A quarter-turn lock holds an outdoor cabinet's door (IP66). This part sits in the door and carries the turning insert. Depths count inward from the door's face.

- The door is 1.52 mm steel. Its hole is 22.5 mm across with two flats 20.2 mm apart. A flat rubber seal fills about 1.15 mm in front of it.
- The insert has a 15.8 mm head from -5.15 to 5 mm, then a 12.8 mm shank. A 0.5 mm wave washer lies behind the head. An O-ring at 9 mm needs a smooth bore of about 13.2 mm.
- The cam turns against a face at 18 mm. Its 3 mm thick hub has a notch outside a radius of 7.7 mm, from 104° to 256° clockwise from the locked arm, seen from the front. Seen from the front, the cam opens anticlockwise, and the housing must stop it there after 90°.
- The key applies 3 N·m; the door's seal pulls the insert inward with 67 N.
- 2,000 a year.

Bezel, bearing, thread and stop come in one piece if the housing is moulded, and 2,000 a year justify the tool. PA6-GF30 is stiff and can't rust.

The barrel is threaded M22 x 1.5 for a nut. Its flats, 20 mm apart, keep it from turning in the door. They cut just below the thread's root, so the mould's two slides can part there without crossing a thread.

The bore steps from 16 to 13.3 mm at a depth of 5.5 mm, where the wave washer bears and passes on the 67 N. Both bores widen toward the front by 0.6° a side. One core pin forms them, and no parting line crosses the O-ring's path.

A lug on the barrel's end, 60° long and 2 mm thick, runs in the cam's notch. The notch spans 152°, which leaves 90° of travel and 1° of play at each end. At 3 N·m the lug takes 3,000 / 9 = 333 N, or 18 MPa in shear over 19 mm².

The bezel, 30 x 39 mm, covers the hole and presses the seal.

The part in build123d (millimetres):

```python
"""Lock housing. Bezel and flatted, threaded barrel; the wave washer bears on the step of its bore, and the lug on its end stops the cam."""

from math import radians, tan
from build123d import *

EDGE_BREAK = 0.5
BEZEL_W, BEZEL_END, BEZEL_H, BEZEL_T = 30, 24, 39, 4.5
BEZEL_CORNER = 2.5
BEZEL_EDGE = 1.2
DRAFT, CORE_DRAFT = 1, 0.6
LOCK_GAP = 1.15
BARREL_D = 22
BARREL_FLATS = 20
BARREL_L = 18
BARREL_CHAMFER = 0.9
HEAD_BORE = 16
SHANK_BORE = 13
BORE_STEP = 5.5
LEAD_IN = (0.4, 1)
CAST_R = 0.3
STOP_R = 8
STOP_H = 4
STOP_ARC = (105, 165)


def sector(inner, outer, start, end, plane):
    with BuildSketch(plane) as sketch:
        with BuildLine():
            arcs = [CenterArc((0, 0), inner, start, end - start), CenterArc((0, 0), outer, start, end - start)]
            Line(arcs[0] @ 0, arcs[1] @ 0)
            Line(arcs[0] @ 1, arcs[1] @ 1)
        make_face()
    return sketch.sketch


def bevel(d, z, wide, long):
    """The section of a lead-in on the edge of diameter d at z; + is outward and upward."""
    with BuildSketch(Plane.XZ) as sketch:
        with Locations((d / 2, z)):
            Polygon((0, 0), (wide, 0), (0, long), align=None)
    return sketch.sketch


def flatted(d, flats, plane):
    with BuildSketch(plane) as sketch:
        Circle(d / 2)
        Rectangle(flats, d, mode=Mode.INTERSECT)
    return sketch.sketch


def bezel(plane):
    x, y = BEZEL_END / 2, BEZEL_H / 2
    with BuildSketch(plane) as sketch:
        with BuildLine():
            for s in (1, -1):
                ThreePointArc((s * x, -y), (s * BEZEL_W / 2, 0), (s * x, y))
                Line((-x, s * y), (x, s * y))
        make_face()
        fillet(sketch.vertices(), BEZEL_CORNER)
    return sketch.sketch


def behind_bezel(reach):
    """The room from the bezel's back, which is drafted toward both its ends, to the barrel's end."""
    low = -LOCK_GAP - reach * tan(radians(CORE_DRAFT))
    with BuildSketch(Plane.YZ) as sketch:
        Polygon((-reach, low), (0, -LOCK_GAP), (reach, low), (reach, BARREL_L), (-reach, BARREL_L), align=None)
    return sketch.sketch


UP = (Align.CENTER, Align.CENTER, Align.MIN)

front, slope = -LOCK_GAP - BEZEL_T, tan(radians(CORE_DRAFT))
with BuildPart() as housing:
    extrude(bezel(Plane.XY.offset(-LOCK_GAP)), BEZEL_T, dir=(0, 0, -1))
    draft(housing.faces().filter_by(Plane.XY, reverse=True), Plane((0, 0, -LOCK_GAP), z_dir=(0, 0, -1)), DRAFT)
    fillet(housing.edges().group_by(Axis.Z)[0], BEZEL_EDGE)
    extrude(behind_bezel(BEZEL_H), BEZEL_W, both=True, mode=Mode.SUBTRACT)
    extrude(flatted(BARREL_D, BARREL_FLATS, Plane.XY.offset(front)), BARREL_L - front)
    fillet([edge for edge in housing.edges(Select.NEW) if front < edge.center().Z - BEZEL_EDGE < 0], EDGE_BREAK)
    revolve(bevel(BARREL_D, BARREL_L, -BARREL_CHAMFER, -BARREL_CHAMFER), Axis.Z, mode=Mode.SUBTRACT)
    extrude(sector(STOP_R, BARREL_FLATS / 2, *STOP_ARC, Plane.XY.offset(BARREL_L)), STOP_H, dir=(0, 0, 1))
    for bore, start, end in ((HEAD_BORE, front, BORE_STEP), (SHANK_BORE, BORE_STEP, BARREL_L)):
        with Locations((0, 0, start)):
            Cone(bore / 2 + slope * (end - start), bore / 2, end - start, align=UP, mode=Mode.SUBTRACT)
    revolve(bevel(SHANK_BORE, BORE_STEP, *LEAD_IN), Axis.Z, mode=Mode.SUBTRACT)
    chamfer(housing.faces().sort_by(Axis.Z)[0].inner_wires()[0].edges(), EDGE_BREAK)
    for radius, z in ((HEAD_BORE / 2, BORE_STEP), (STOP_R, BARREL_L)):
        fillet(housing.edges().sort_by_distance(Vector(radius, 0, z).rotate(Axis.Z, sum(STOP_ARC) / 2))[0], CAST_R)

result = housing.part
```
